- Outer cover of a toy robot's arm, which a child turns and pulls.
- Datum: the pivot, on the arm's flat inner face; x toward the hand, y across, z away from the body; mm.
- An inner plate, 1.4 thick, closes the arm flush with z 0. Its outline is half a superellipse (exponent 2.2) centred on x 15.8: 24.1 long, 12 wide at x 15.8, where it is cut square.
- The plate's ribs and a screw head at the pivot reach z 4.
- The hand butts on at x 15.8. Its face is 14 wide (still 13.7 at z 3.3), from z 0.1 to 6.1. A tongue 7 wide enters 2.8, between z 1.45 and 4.45.
- Load: a brief 67 N pull along z.
- The screw must be hidden once the arm is complete.
- Quantity: 400,000 a year.

The shell hides a screw, so it goes on after the screw is driven and is cemented to the plate. ABS bonds well to ABS and is injection-moulded here as a half dome, open underneath and at the wrist. The mould's core draws out through the underside and also closes off the wrist.

The wall is 1.4 mm. At 6.3 mm high outside, the roof lies at z 4.9, which is 0.9 mm above the ribs along the middle and less toward the sides. At the wrist the shell is 14.4 mm wide and stands 0.2 mm above the back of the hand, so a small mismatch there looks like a cuff. The hand's sides are square, and a rounder shell, only 13.5 mm wide at z 3.3, would leave the hand, 13.7 mm there, nearly 0.1 mm proud. So the shell's sides rise steeply and are still 14.0 mm apart at that height, which keeps them nearly 0.2 mm outside the hand.

A rebate 1.4 mm deep takes the plate and leaves a rim 1.1 mm wide. The cement runs round about 50 mm of edge: 67 N / (50 × 1.4) is about 1 MPa. The outer lower edge has a 0.6 mm radius, since it passes close to fingers.

The model, in CadQuery:

```python
"""Arm shell."""

import math
import cadquery as cq

WRIST = 15.8
SLEEVE = ((25.3, 7.2, 0), (25.1, 7.17, 2.2), (24.4, 6.65, 4.3), (22.8, 4.6, 5.7), (19.8, 1.8, 6.3))  # steep sides, to stand outside the hand's
SLEEVE_FULL, SLEEVE_WALL, SLEEVE_RIM, SLEEVE_ROUND, PLATE_T = 2.2, 1.4, 1.1, 0.6, 1.4


def oval(half_x, half_y, full):
    """A superellipse."""
    points = []
    for k in range(32):
        c, s = -math.sin(k * math.tau / 32), math.cos(k * math.tau / 32)
        r = (abs(c) ** full + abs(s) ** full) ** (-1 / full)
        points.append(cq.Vector(half_x * r * c, half_y * r * s, 0))
    edge = cq.Edge.makeSpline(points, periodic=True, parameters=list(range(33)))
    return cq.Wire.assembleEdges([edge])


def dome(rows, full, inset=0.0, steps=16):
    """A smooth dome through rows, or the one that lies inset inside it."""
    profile = cq.Edge.makeSpline([cq.Vector(*row) for row in rows])
    sections = []
    for k in range(steps + 1):
        at, way = profile.positionAt(k / steps), profile.tangentAt(k / steps)
        lean = math.atan2(-(way.x + way.y) / 2, way.z) if k else 0
        thin = inset * math.cos(lean)
        section = oval(at.x - thin, at.y - thin, full)
        sections.append(section.translate(cq.Vector(0, 0, at.z - inset * math.sin(lean))))
    return cq.Workplane(obj=cq.Solid.makeLoft(sections))


def sleeve(inset=0.0):
    return dome(SLEEVE, SLEEVE_FULL, inset).translate((WRIST, 0, 0))


def plate_outline(inset):
    outline = oval(SLEEVE[0][0] - inset, SLEEVE[0][1] - inset, SLEEVE_FULL)
    return outline.translate(cq.Vector(WRIST, 0, 0))


rebate = cq.Workplane("XY").newObject([plate_outline(SLEEVE_RIM)]).toPending().extrude(PLATE_T)
arm_side = cq.Workplane("XY", origin=(WRIST - 30, 0, 0)).box(60, 40, 20)

shell = (
    sleeve()
    .faces("<Z").edges().fillet(SLEEVE_ROUND)
    .cut(sleeve(SLEEVE_WALL))
    .cut(rebate)  # rebate for the plate
    .intersect(arm_side)
)

result = shell
```
